The last turning part of a handling robot must offer tools the standard interface ISO 9409-1-125-6-M10: 160 h8 spigot, 80 H7 pilot, six M10 and a 10 mm pin on a 125 mm circle. Behind it is a reducer's output disc, 110 mm across, with 16 M6 threads on a 96 mm circle and a 6 mm dowel standing out at a radius of 35 mm. The disc's front lies 19 mm behind the tool's face. The reducer's peak torque is 1,025 N m, and the load tilts the flange with about 570 N m at rest. Old grease must be able to leave the reducer through the middle. Tools are changed often, over 300 robots a year.

Frequent tool changes wear threads and pilots, so the flange is 42CrMo4 rather than aluminium. It is a disc, turned so that the standard's spigot and pilot run true with the recess for the reducer.

It is 172 mm across and 25 mm thick. The recess at the back takes the output disc 6 mm deep and centres it.

The 16 M6 screws go in from the tool's side. Their heads lie in counterbores 8 mm deep, 2 mm below the face, so a tool can sit flat over them. At about 15 kN each they hold 16 × 15 × 0.15 × 0.048 = 1.7 kN m by friction, over the 1.03 kN m peak. The dowel fixes the angle, so that the tool pin returns to the same place after repairs.

An M10 plug in the middle of the pilot's floor is the grease outlet. A 6 mm reamed hole in the rim takes the gauge that sets the axis to zero.

The part in build123d (millimetres):

```python
"""Tool flange. ISO 9409-1-125-6-M10; z = 0 is the tool's face."""

import math
from collections import namedtuple
from build123d import *

PITCH = {3: 0.5, 4: 0.7, 5: 0.8, 6: 1.0, 8: 1.25, 10: 1.5, 12: 1.75, 16: 2.0, 20: 2.5}
CLEAR = {3: 3.4, 4: 4.5, 5: 5.5, 6: 6.6, 8: 9, 10: 11, 12: 13.5, 16: 17.5, 20: 22}
PLUG = 10
ZERO_PIN = 6  # for the gauge that sets an axis to its zero
Dowel = namedtuple("Dowel", "d length")  # ISO 2338
Reducer = namedtuple("Reducer", "size ratio rated kg flange body carrier length front back case_circle case_count case_screw out_circle out_count out_screw bore face_seal")
RV5 = Reducer("125N", 121, 1225, 13.9, 221, 186, 150, 80, 44, 66, 204, 8, 10, 110, 12, 10, 27, 130)
RV6 = Reducer("42N", 81, 410, 6.3, 159, 130, 110, 65, 25, 45, 145, 12, 6, 96, 16, 6, 22, 50)
RECESS = 6
CARRIER_DOWELS = {RV5: (Dowel(16, 32), 34), RV6: (Dowel(6, 20), 35)}  # and how far from the axis they stand
FLANGE_D, FLANGE_THICK = 172, 25
FLANGE_CIRCLE, FLANGE_SPIGOT, FLANGE_PILOT, FLANGE_PILOT_DEPTH, FLANGE_PIN = 125, 160, 80, 8, 10  # ISO 9409-1-125-6-M10: 160 h8, 80 H7, 10 H7
Holes = namedtuple("Holes", "name face points d depth kind run", defaults=("through", 0))  # run: how deep a tapped hole's core runs on as a passage


def facing(way, x=0, y=0, z=0, spin=0):
    """The plane at (x, y, z) that looks along "+X" ... "-Z", turned by spin about its normal."""
    normal = Vector(*(int(way[0] + "1") * (axis == way[1]) for axis in "XYZ"))
    along = Vector(0, 1, 0) if way[1] == "X" else Vector(1, 0, 0)
    return Plane((x, y, z), along.rotate(Axis((0, 0, 0), normal), spin), normal)


def moved(plane, x=0, y=0, z=0, spin=0):
    return Plane(plane.location * Pos(x, y, z) * Rot(0, 0, spin))


def polar(radius, angle):
    return radius * math.cos(math.radians(angle)), radius * math.sin(math.radians(angle))


def ring(count, circle, start=0):
    return [polar(circle / 2, start + 360 * k / count) for k in range(count)]


def rounded(points):
    """A polygon; a third number on a corner is its radius."""
    edges, turns = [], []
    for before, here, after in zip(points[-1:] + points, points, points[1:] + points[:1]):
        corner = Vector(*here[:2])
        come, go = (corner - Vector(*before[:2])).normalized(), (Vector(*after[:2]) - corner).normalized()
        back = here[2] * math.tan(math.radians(come.get_angle(go)) / 2) if len(here) > 2 else 0
        turns.append((corner - come * back, come, corner + go * back))
    for (start, come, end), (onward, _, _) in zip(turns, turns[1:] + turns[:1]):
        if (end - start).length > 1e-6:
            edges.append(Edge.make_tangent_arc(start, come, end))
        if (onward - end).length > 1e-6:
            edges.append(Edge.make_line(end, onward))
    return upward(Face(Wire(edges)))


def upward(face):
    return face if face.normal_at().Z > 0 else -face


def turned(profile, at=Plane.XY):
    """The points (radius, height), revolved about the plane's normal."""
    return Solid.revolve(at.location * (Plane.XZ * rounded(profile)), 360, Axis(at.origin, at.z_dir))


def spots(holes):
    return [moved(holes.face, x, y) for x, y in holes.points]


def drill_depth(holes):
    return holes.run or holes.depth + {"tap": 3 * PITCH.get(holes.d, 0), "ream": 2}.get(holes.kind, 0)


def reaming_stock(d):
    return 0.2 if d <= 13 else 0.5


def cut_holes(groups):
    """Kinds: through, counterbore; tap, ream and ream in jig, which are blind; tap through and ream through."""
    for holes in groups:
        radius, over = holes.d / 2, 0 if holes.kind == "counterbore" else 0.5
        profile = [(0, over), (radius, over), (radius, -holes.depth), (0, -holes.depth)]
        if holes.kind in ("tap", "ream"):
            core = radius - (PITCH[holes.d] if holes.kind == "tap" else reaming_stock(holes.d)) / 2
            profile[3:] = [(core, -holes.depth), (core, -drill_depth(holes)), (0, -drill_depth(holes) - core * (0.6 if holes.run else 0.36))]
        add([turned(profile, at) for at in spots(holes)], mode=Mode.SUBTRACT)


def zero_hole(joint, face, depth=12, kind="ream in jig"):
    """Each axis has one in both its links. At its zero they lie in line, or side by side for a gauge with two pins."""
    return Holes(f"{joint} zero hole", face, [(0, 0)], ZERO_PIN, depth, kind)


def out_ring(rv):
    return ring(rv.out_count, rv.out_circle, 180 / rv.out_count)


def carrier_dowel_hole(rv, face):
    dowel, radius = CARRIER_DOWELS[rv]
    return Holes("carrier dowel", face, [(radius, 0)], dowel.d, dowel.length / 2 + 1, "ream")


FLANGE_SINKS = Holes("counterbores", Plane.XY, out_ring(RV6), 11, 8, "counterbore")
FLANGE_HOLES = Holes("carrier screws", Plane.XY.offset(-FLANGE_SINKS.depth), out_ring(RV6), CLEAR[RV6.out_screw], FLANGE_THICK - FLANGE_SINKS.depth - RECESS)
FLANGE_TAPS = Holes("tool screws", Plane.XY, ring(6, FLANGE_CIRCLE, 30), 10, FLANGE_THICK, "tap through")
FLANGE_PIN_HOLE = Holes("tool pin", Plane.XY, [(FLANGE_CIRCLE / 2, 0)], FLANGE_PIN, 12, "ream")
FLANGE_PLUG = Holes("J6 grease outlet", Plane.XY.offset(-FLANGE_PILOT_DEPTH), [(0, 0)], PLUG, FLANGE_THICK - RECESS - FLANGE_PILOT_DEPTH, "tap through")
FLANGE_DOWEL_HOLE = carrier_dowel_hole(RV6, FLANGE_PLUG.face)._replace(kind="ream through")
FLANGE_ZERO = zero_hole("J6", facing("+Y", 0, FLANGE_D / 2, -(FLANGE_THICK + FLANGE_PILOT_DEPTH) / 2))

rim, step, pilot, recess, depth = FLANGE_D / 2, FLANGE_SPIGOT / 2, FLANGE_PILOT / 2, RV6.carrier / 2, -FLANGE_PILOT_DEPTH
with BuildPart() as flange:
    add(turned([(0, depth), (0, RECESS - FLANGE_THICK), (recess, RECESS - FLANGE_THICK), (recess, 0.5 - FLANGE_THICK), (recess + 0.5, -FLANGE_THICK), (rim - 1, -FLANGE_THICK),
                (rim, 1 - FLANGE_THICK), (rim, depth - 1), (rim - 1, depth), (step, depth), (step, -1), (step - 1, 0), (pilot + 0.5, 0), (pilot, -0.5), (pilot, depth)]))
    cut_holes([FLANGE_SINKS, FLANGE_HOLES, FLANGE_TAPS, FLANGE_PIN_HOLE, FLANGE_PLUG, FLANGE_DOWEL_HOLE, FLANGE_ZERO])

result = flange.part
```
